Please design the foot of a student microscope, 50,000 a year. Datum: table z = 0, tilt pivot along y at x = 0, z = 52, x forward.

- The arm turns on a 6 mm bolt between washers whose outer faces lie at y = ±7.2. The bolt's nut and springs, up to 12.5 mm across, need seats at y = ±9.2 and squeeze them with 240 N.
- The arm's flat heel, 16 mm from the pivot, faces down and back at 45 degrees when upright. Stop it there (116 N) and at 45 degrees back.
- A lamp head 30 mm wide sweeps a 17.5 mm radius round x = 41, z = 35.5.
- Two AA cells (14.5 x 50.5 mm) sit between contact plates 13.6 mm wide and 0.4 mm thick. Raised pips on each plate fill a 1.3 mm slot, and a coil spring 5.5 mm across stands on each minus plate.
- A resistor 3.5 mm across and 9 mm long, cemented into the foot, links the cells.
- A cover below stands on the table, meets the foot's rim at z = 10.5 and wraps it up to z = 13.5. It is held by three M3 screws and opened often.
- Two 1 mm leads rise to the arm.
- A hand presses down with 30 N at x = 75.5.

Stay within 130 x 95 mm.

The lamp head dips to 18 mm above the table, lower than a deck that covers AA cells. So the base is a horseshoe: a 33 mm gap for the head, a cell in each leg, and a deck at 23 mm. The toes reach x = 75.5, under the hand's load.

It is an ABS moulding, open below, with 2 mm walls. Two cheeks carry the pivot. Each is about 2 mm thick between the washer and the seat at y = ±9.2, so the springs' 240 N passes straight through in compression. Side slides form the round recesses.

Between the cheeks stands a hump with a 45 degree ramp and a level top at z = 36. The heel lies flat on the ramp upright and on the top when leaned back. A 10 x 4 mm slot lets the leads through.

Inside hang slotted holders for the contact plates and ribs that cradle the cells and the resistor. Three 7.4 mm bosses take brass inserts, because the cover's screws are undone often.

CAD program (CadQuery, mm):

```python
"""Base."""

from math import cos, radians, sin, sqrt, tan
import cadquery as cq

WALL = 2
PLAY = 0.2
DRAFT = 0.6
GLUE, FILM = 0.07, 0.03  # bond line of a cemented seat; grease between faces that a spring presses together
INSERT_D = 4
INSERT_BOSS = 7.4
HEEL, WAIST, TOE = (-40, 18), (34, 43.5), (75.5, 37)
NOTCH_X, NOTCH_R, CORNER_R = 30, 16.5, 5
RIM_Z = 10.5
DECK_Z = 23
PIVOT_Z, CHEEK_R, CHEEK_X, CHEEK_Y = 52, 9.7, (-28, 11.5), 15.2
CROWN = (3, 146)  # start and sweep of the cheeks' round top
NUT_Y = 9.2
NUT_D = 12
SHANK_D = 6
PAD_Y = 7.2
STOP_R = 16
SOLE_SCREWS = [(-30, 0), (67.8, -26.8), (67.8, 26.8)]
CELL_Y = 26.8
CELL_Z = 13
BAY_D = 14.7
BAY_X = (3, 61)
CRADLE_X = (19, 45)
CONTACT_W = 13.6
CONTACT_H = 12
SLOT_T = 1.3
COIL_D = 5.5
RESISTOR_X = 7.5
RESISTOR_Z = 18
RESISTOR_D = 3.5
RESISTOR_L = 9
HEEL_LINE = -STOP_R * sqrt(2)
LEAD_Z = -17
LEAD_SLOT = (10, 4)
CONTACTS = [(x, y, way) for y in (-CELL_Y, CELL_Y) for x, way in zip(BAY_X, (1, -1))]


def slope(length, angle=DRAFT):
    return length * tan(radians(angle))


def along_x(x, y=0, z=0):
    return cq.Plane((x, y, z), (0, 1, 0), (1, 0, 0))


def along_y(y, x=0, z=0, way=1):
    return cq.Plane((x, y, z), (1, 0, 0), (0, way, 0))


def post(plane, d, h, taper=0):
    """A round boss or hole that narrows by its draft."""
    if taper:
        shape = cq.Solid.makeCone(d / 2, d / 2 - slope(h, taper), h, plane.origin, plane.zDir)
    else:
        shape = cq.Solid.makeCylinder(d / 2, h, plane.origin, plane.zDir)
    return cq.Workplane(obj=shape)


def pad(place, a, b, h, taper=0):
    """The same for an upright rectangle; a negative height points down."""
    shape = cq.Workplane("XY").rect(a, b).extrude(abs(h), taper=taper)
    if h < 0:
        shape = shape.rotate((0, 0, 0), (1, 0, 0), 180)
    return shape.translate(place)


def horseshoe(grow, z, h, taper=0):
    """The base's outline, grown all round, as a drafted slab."""
    plan = (
        cq.Workplane("XY")
        .moveTo(NOTCH_X, NOTCH_R)
        .lineTo(TOE[0], NOTCH_R)
        .lineTo(*TOE)
        .threePointArc(WAIST, HEEL)
        .lineTo(HEEL[0], -HEEL[1])
        .threePointArc((WAIST[0], -WAIST[1]), (TOE[0], -TOE[1]))
        .lineTo(TOE[0], -NOTCH_R)
        .lineTo(NOTCH_X, -NOTCH_R)
        .threePointArc((NOTCH_X - NOTCH_R, 0), (NOTCH_X, NOTCH_R))
        .close()
    )
    rounded = plan.val().fillet2D(CORNER_R, plan.vertices(">X or <X").vals())
    slab = cq.Workplane("XY").newObject([rounded]).toPending()
    if grow:
        slab = slab.offset2D(grow)
    return slab.extrude(h, taper=taper).translate((0, 0, z))


def stand(inset):
    """The base as a solid: horseshoe, two cheeks and the hump between them, less inset all round."""
    gap, half, foot = PAD_Y + FILM + inset, CHEEK_Y - inset, DECK_Z - 5
    hump, ramp = PIVOT_Z - STOP_R - inset, PIVOT_Z - (STOP_R + inset) * sqrt(2)
    slot = pad((0, 0, PIVOT_Z + 20), 100, 2 * (gap + slope(20)), -60, DRAFT).cut(
        cq.Workplane("XZ")
        .moveTo(-60, 0)
        .lineTo(ramp, 0)
        .lineTo(ramp - hump, hump)
        .lineTo(-60, hump)
        .close()
        .extrude(20, both=True)
    )

    start, top, end = [
        (CHEEK_R * cos(radians(a)), PIVOT_Z + CHEEK_R * sin(radians(a)))
        for a in (CROWN[0], CROWN[0] + CROWN[1] / 2, CROWN[0] + CROWN[1])
    ]
    profile = (
        cq.Workplane("XZ")
        .moveTo(*end)
        .lineTo(CHEEK_X[0] - 3, foot)
        .lineTo(CHEEK_X[1], foot)
        .lineTo(*start)
    )
    if inset:  # the hollow ends below the crown, so its profile needs no round top
        profile = profile.close().offset2D(-inset, "intersection")
    else:
        profile = profile.threePointArc(top, end).close()
    cheeks = profile.extrude(20, both=True).intersect(pad((0, 0, foot), 100, 2 * half, 50, 1.5))

    if inset:  # the cheeks are hollow up to the pivot's bosses
        lid = (
            cq.Workplane("XY")
            .box(100, 100, 50, centered=(True, True, False))
            .rotate((0, 0, 0), (0, 1, 0), 16)
            .translate((0, 0, PIVOT_Z - 1.5 - inset))
        )
        cheeks = cheeks.cut(lid).cut(post(along_y(-CHEEK_Y, z=PIVOT_Z), NUT_D + 0.6 + 2 * inset, 2 * CHEEK_Y))
    else:
        cheeks = (
            cheeks.edges()
            .filter(lambda e: abs(e.Center().y) > 10 and e.Center().z > DECK_Z)
            .fillet(1.2)
        )

    land = 0 if inset else 2  # upright where the cover wraps it
    slab = (
        horseshoe(-inset, RIM_Z + land, DECK_Z - RIM_Z - land - inset, 4)
        .faces(">Z")
        .edges()
        .fillet(1.4 - inset / 3)
    )
    if land:
        slab = slab.union(horseshoe(0, RIM_Z, land))
    return cheeks.cut(slot).union(slab)


ceiling = DECK_Z - WALL / 2
base = stand(0).cut(stand(WALL))
for way in (-1, 1):
    base = base.cut(post(along_y(way * NUT_Y, z=PIVOT_Z, way=way), NUT_D + 1.6, CHEEK_Y - NUT_Y, -2))
base = base.cut(post(along_y(-CHEEK_Y, z=PIVOT_Z), SHANK_D + PLAY, 2 * CHEEK_Y))

# the leads sink into this slot, clear of the arm's heel
base = base.cut(
    cq.Workplane("XY", origin=(HEEL_LINE - LEAD_Z + 3, 0, DECK_Z))
    .slot2D(*LEAD_SLOT)
    .extrude(PIVOT_Z - DECK_Z)
)

for x, y in SOLE_SCREWS:
    plane = cq.Plane((x, y, RIM_Z))
    base = base.union(post(plane, INSERT_BOSS, ceiling - RIM_Z, -DRAFT))
    base = base.cut(post(plane, INSERT_D + 0.05, 10, DRAFT))

for x, y, way in CONTACTS:  # slotted holders
    middle = x + way * SLOT_T / 2
    base = base.union(pad((middle - way * 0.2, y, ceiling), 4.2, 17.5, CELL_Z - 4 - ceiling, DRAFT))
    base = base.cut(pad((middle, y, CELL_Z - 4), SLOT_T + 0.05, CONTACT_W + 0.1, 4 + CONTACT_H / 2, DRAFT))
    base = base.cut(pad((middle + way * 1.5, y, CELL_Z - 4), 3, COIL_D + 1.5, 4 + CONTACT_H / 2, DRAFT))

for y in (-CELL_Y, CELL_Y):  # cradles
    for x in CRADLE_X:
        base = base.union(pad((x, y, ceiling), 1.4, 14, CELL_Z + 4 - ceiling, DRAFT))
        base = base.cut(post(along_x(x - 1, y, CELL_Z), BAY_D, 2))

for y in (-RESISTOR_L / 4, RESISTOR_L / 4):  # the resistor's saddles
    base = base.union(pad((RESISTOR_X, y, ceiling), 4.8, 1.4, RESISTOR_Z + 0.8 - ceiling, DRAFT))
    base = base.cut(post(along_y(y - 1, RESISTOR_X, RESISTOR_Z), RESISTOR_D + 2 * GLUE, 2))

result = base
```
